A small motor, 24.4 mm across and standing shaft down, turns the side brush of a robot vacuum by a stretched round belt 1.2 mm thick; it needs a bracket, 200,000 a year. Taking x from the robot's centre line, y forward from its drive axle and z from the floor, the motor's axis is (126, 67), with a 6.4 mm collar and two M2 holes, 3 mm deep, 8 mm from the axis on a line at 72° to x. Two posts for 2.2 mm screws end at z 29.6, at (119, 52.8) and (142.5, 77.5), the pulleys reach up to z 27.2, and the brush's shaft at (144.5, 61) ends at z 27.3, where the belt must slip on and off with everything in place. The belt's net pull is 0.8 N and its stretch adds a few newtons, in a dusty but dry space.

With so light a pull, a flat plate is enough: 2 mm of acetal, moulded without side cores and screwed onto the two posts.

Its outline is a round of 24.8 mm under the motor, drawn out to a lobe of 3.6 mm radius at each post. Between the lobes it stays about 4.7 mm clear of the brush's shaft in plan, and its underside is 2.3 mm above the shaft's end. The 1.2 mm belt therefore passes over the shaft with the bracket and motor fitted.

A 6.5 mm hole centres the motor by its collar, so the two M2 screws only clamp. Their heads hang below the plate, in the 2.4 mm above the pulleys.

The thickness suits those screws too. An M2 × 4 reaches 2 mm into the motor and stops short of the bottom of its 3 mm hole.

CAD program (build123d, mm):

```python
"""Side bracket. It leaves the top of the brush's shaft free, so that the belt slips on and off."""

import math
from build123d import *

THIN = 2.0
DRAFT = 0.5
SMALL_CLEAR_D = 2.5
SIDE_CAN = (24.4, 18.5, 2, 8.5, 6.4, 2, 16)
SIDE_MOTOR_ANGLE = 72
SIDE_MOTOR, SIDE_PLATE_Z, SIDE_POSTS = (126, 67), 29.6, [(119, 52.8), (142.5, 77.5)]


def polar(r, angle, about=(0, 0)):
    return about[0] + r * math.cos(math.radians(angle)), about[1] + r * math.sin(math.radians(angle))


def bearing(a, b):
    """The direction from a to b, in degrees."""
    return math.degrees(math.atan2(b[1] - a[1], b[0] - a[0]))


def slope(height, angle=DRAFT):
    return height * math.tan(math.radians(angle))


def closed(runs):
    """A face from points and three-point arcs, joined by straight lines."""
    edges = []
    for run, following in zip(runs, runs[1:] + runs[:1]):
        if len(run) == 3:
            edges.append(Edge.make_three_point_arc(*run))
        if math.dist(run[-1], following[0]) > 1e-6:
            edges.append(Edge.make_line(run[-1], following[0]))
    face = Face(Wire(edges))
    return face if face.normal_at().Z > 0 else -face


def outline(*corners):
    """A face through the corners (x, y); (x, y, r) is rounded."""
    runs = []
    for before, corner, after in zip(corners[-1:] + corners[:-1], corners, corners[1:] + corners[:1]):
        at, r = Vector(corner[:2]), corner[2] if len(corner) > 2 else 0
        a, b = (Vector(before[:2]) - at).normalized(), (Vector(after[:2]) - at).normalized()
        half = math.radians(a.get_angle(b)) / 2
        points = [at + a * (r / math.tan(half)), at + (a + b).normalized() * (r / math.sin(half) - r), at + b * (r / math.tan(half))] if r else [at]
        runs.append([(p.X, p.Y) for p in points])
    return closed(runs)


def wrap(*circles):
    """The face inside a band round the circles (centre, radius), taken anticlockwise."""
    normals = [bearing(a, b) - math.degrees(math.acos((ra - rb) / math.dist(a, b))) for (a, ra), (b, rb) in zip(circles, circles[1:] + circles[:1])]
    turns = [(start, (end - start) % 360) for start, end in zip(normals[-1:] + normals[:-1], normals)]
    return closed([[polar(r, start + turn * k / 2, centre) for k in range(3)] for (centre, r), (start, turn) in zip(circles, turns)])


def tapered(face, root, tip, draft=DRAFT):
    """The face at height root, narrowing toward height tip. Four drafts are for the -x, +x, -y and +y side."""
    plane = Plane((0, 0, root), z_dir=(0, 0, tip - root))
    solid = Solid.extrude(Pos(0, 0, root) * face, (0, 0, tip - root))
    flanks = lambda: [f for f in solid.faces() if abs(f.normal_at().Z) < 0.7]
    if isinstance(draft, tuple):
        for way, angle in zip([(-1, 0, 0), (1, 0, 0), (0, -1, 0), (0, 1, 0)], draft):
            solid = solid.draft([max(flanks(), key=lambda f: f.normal_at().dot(Vector(way)))], plane, angle) if angle else solid
        return solid
    return solid.draft(flanks(), plane, draft) if draft else solid


class Slab(BasePartObject):
    """A drafted extrusion of a face along the plane's normal; both: and its mirror image on the left."""

    def __init__(self, face, root, tip, draft=DRAFT, plane=Plane.XY, both=False, mode=Mode.ADD):
        solid = plane.location * tapered(face, root, tip, draft)
        super().__init__(Part([solid, solid.mirror(Plane.YZ)]) if both else solid, mode=mode)


class Bore(BasePartObject):
    """A hole from its mouth, with a lead-in."""

    def __init__(self, d, mouth, end, lead=0.0, draft=0.0, plane=Plane.XY):
        way = math.copysign(1, end - mouth)
        rim = [(0, mouth - way), (d / 2 + lead, mouth - way), (d / 2 + lead, mouth), (d / 2, mouth + way * lead)] if lead else [(0, mouth), (d / 2, mouth)]
        super().__init__(plane.location * Solid.revolve(Plane.XZ * outline(*rim, (d / 2 - slope(abs(end - mouth), draft), end), (0, end)), 360, Axis.Z), mode=Mode.SUBTRACT)


def motor_holes(at, can, angle):
    return [polar(can[6] / 2, angle + half, at) for half in (0, 180)]


with BuildPart() as bracket:
    for post in SIDE_POSTS:
        Slab(wrap((post, 3.6), (SIDE_MOTOR, 12.4)), SIDE_PLATE_Z, SIDE_PLATE_Z + THIN, draft=0)
    for places, d in (([SIDE_MOTOR], SIDE_CAN[4] + 0.1), (motor_holes(SIDE_MOTOR, SIDE_CAN, SIDE_MOTOR_ANGLE), 2.2), (SIDE_POSTS, SMALL_CLEAR_D)):
        with Locations(*places):
            Bore(d, SIDE_PLATE_Z, SIDE_PLATE_Z + THIN, 0.3 * (d > 4))

result = bracket.part
```
